- Holds the two bearings of a short gear shaft in a robot's wrist. Two per robot, in different housings: 300 a year.
- Datum: the point where the shaft's mitre gears' axes cross, z outward along the shaft.
- Bearings 20 × 42 × 12 at z = 31 to 43 and z = 82 to 94.
- Both housings: face at z = 88, bore 56, four M5 threads on a 69 circle. One bore ends at z = 50 and the other at z = 37, each in an open cavity.
- A 0.5 mm shim on the face sets the gear mesh.
- In one housing an 80 mm bore bearing ring sits round the bore's end and must be kept from sliding off past z = 88.
- A gear 64 across turns from z = 101 outward.
- In one housing a larger mitre gear, 82 across, turns about an axis that crosses the shaft's at the datum, square to it. At z = 33 its teeth come within 28.4 mm of the shaft's axis, and farther out they stand farther off.
- Gear forces up to 1,400 N, in grease.

Shaft, bearings and mitre gear should go in as one unit, so that the mesh can be set by changing a shim. A turned sleeve does this. I choose C45 because it expands like the bearing rings, so their fit stays the same when the wrist is warm.

The body is 55.94 in the 56 bore and slides in by hand. Each end is bored 42 for a bearing, and the 37 mm bore between them leaves a 2.5 mm shoulder for each ring. The inner seat holds 10 of its ring's 12 mm. The nose is turned down to 49, which clears the larger mitre gear by 3.3 mm; at the body's full width only 0.7 would be left. Both housings have the same face, bore and threads, so one part serves both.

The flange is 85 across, so it overlaps the 80 mm bearing ring and keeps it on. It ends at z = 94. The 5 mm screw heads then reach 99 and clear the turning gear by 2 mm.

CAD program (build123d, mm):

```python
"""Cross cartridge."""

import math
from collections import namedtuple
from functools import cache
from build123d import *

CLEARANCE = {3: 3.4, 4: 4.5, 5: 5.5, 6: 6.6, 8: 9, 10: 11, 12: 13.5, 16: 17.5}
COUNTERBORE = {4: 8, 5: 10, 6: 11, 8: 15, 10: 18, 12: 20, 16: 26}
BREAK = 0.5  # on turned edges, and on the milled ones that a hand meets
PILOT_PLAY = 0.06  # comes off every spigot
WAYS = {"+X": (1, 0, 0), "-X": (-1, 0, 0), "+Y": (0, 1, 0), "-Y": (0, -1, 0), "+Z": (0, 0, 1), "-Z": (0, 0, -1)}


def facing(way, x=0, y=0, z=0):
    """The plane of a face that looks that way."""
    return Plane((x, y, z), (0, 1, 0) if "X" in way else (1, 0, 0), WAYS[way])


def polar(r, angle):
    return (r * math.cos(math.radians(angle)), r * math.sin(math.radians(angle)))


def ring(d, count, start=None):
    """Points on a pitch circle, straddling the axes."""
    return tuple(polar(d / 2, (180 / count if start is None else start) + 360 * k / count) for k in range(count))


Holes = namedtuple("Holes", "plane points d depth tap tap_depth through bore bore_depth ream", defaults=(0, 0, False, 0, 0, False))
Step = namedtuple("Step", "outside inside")  # a turned piece: two chains of (r, z), from the low end up


def cleared(plane, points, size, depth, sunk=0):
    return Holes(plane, points, CLEARANCE[size], depth, through=True, bore=COUNTERBORE[size] if sunk else 0, bore_depth=sunk)


def lead_in(shoulder):
    """A low shoulder is all chamfer, or keeps most of its face."""
    return 0 if shoulder < 0.15 else shoulder if shoulder <= BREAK else 0.2 if shoulder < 1.2 else BREAK


def chain(z, *steps, inner=False):
    """Turned diameters from z upward, each (d, to z), with a lead-in on every edge that faces an end."""
    way, points, radii = -1 if inner else 1, [], [d / 2 for d, _ in steps]
    for k, (r, (_, end)) in enumerate(zip(radii, steps)):
        below, above = ([way * (r - other) for other in side] for side in (radii[:k], radii[k + 1:]))
        low, high = (lead_in(min(side, default=2)) for side in (below, above))
        points += [(r - way * low, z), (r, z + low)] if low else [(r, z)]
        points += [(r, end - high), (r - way * high, end)] if high else [(r, end)]
        z = end
    return list(dict.fromkeys(points))


def stepped(z, outside, inside=None):
    return Step(chain(z, *outside), chain(z, *inside, inner=True) if inside else [(0, z), (0, outside[-1][1])])


CROSS_BEARING = (20, 42, 12)
TRUNNION_SEAL = (85, 100, 9)
SHIM = 0.5  # under a cartridge's flange or behind a mitre gear; it is chosen at assembly to set the mesh
TRUNNION_END = -88
CARTRIDGE_D = 56
CARTRIDGE_SCREWS = ring(69, 4)
J6_MITRE_END = 43
CROSS_END = 94
CROSS_CARTRIDGE = stepped(33, [(49, 39), (CARTRIDGE_D - PILOT_PLAY, SHIM - TRUNNION_END), (TRUNNION_SEAL[0], CROSS_END)], [(CROSS_BEARING[1], J6_MITRE_END), (37, CROSS_END - CROSS_BEARING[2]), (CROSS_BEARING[1], CROSS_END)])
CROSS_CARTRIDGE_HOLES = [cleared(facing("+Z", z=CROSS_END), CARTRIDGE_SCREWS, 5, CROSS_END + TRUNNION_END - SHIM)]


def outline(points, plane=Plane.XY):
    """A polygon as a face; a third number rounds that corner."""
    face = Face(Wire.make_polygon([p[:2] for p in points]))
    for x, y, *radius in points:
        if radius:
            face = face.fillet_2d(radius[0], [face.vertices().sort_by_distance((x, y, 0))[0]])
    return plane.location * face


def spun(points, plane=Plane.XY, mode=Mode.ADD):
    """An outline of (r, z) revolved about the plane's normal."""
    return revolve(plane.location * outline(list(dict.fromkeys(points)), Plane.XZ), Axis(plane.origin, plane.z_dir), mode=mode)


def turn(step, plane=Plane.XY):
    return spun(step.outside + step.inside[::-1], plane)


def hole_section(h):
    """Half a hole in (r, z), from just above its face; blind ones end in the drill's point."""
    steps = [(h.bore, h.bore_depth)] * bool(h.bore) + [(h.tap, h.tap_depth + h.through)] * bool(h.tap)
    if not (h.tap and h.through):
        steps.append((h.d, h.depth + h.through))
    points, z = [(0, 0.5)], 0.5
    for d, depth in steps:
        points += [(d / 2, z), (d / 2, -depth)]
        z = -depth - (0.3 * (d - h.tap) if h.tap and d == h.bore else 0)
    return points + [(0, z if h.through else z - 0.3 * h.d)]


def drill(holes):
    for h in holes.values() if isinstance(holes, dict) else holes:
        bit = Solid.revolve(outline(hole_section(h), Plane.XZ), 360, Axis.Z)
        with Locations(*spots(h)):
            add(bit, mode=Mode.SUBTRACT)


def spots(h, sunk=0):
    return [h.plane.location * Pos(x, y, -sunk) for x, y in h.points]


def turned_piece(step, holes=()):
    with BuildPart() as piece:
        turn(step)
        drill(holes)
    return piece.part


@cache
def make_cross_cartridge():
    return turned_piece(CROSS_CARTRIDGE, CROSS_CARTRIDGE_HOLES)


result = make_cross_cartridge()
```
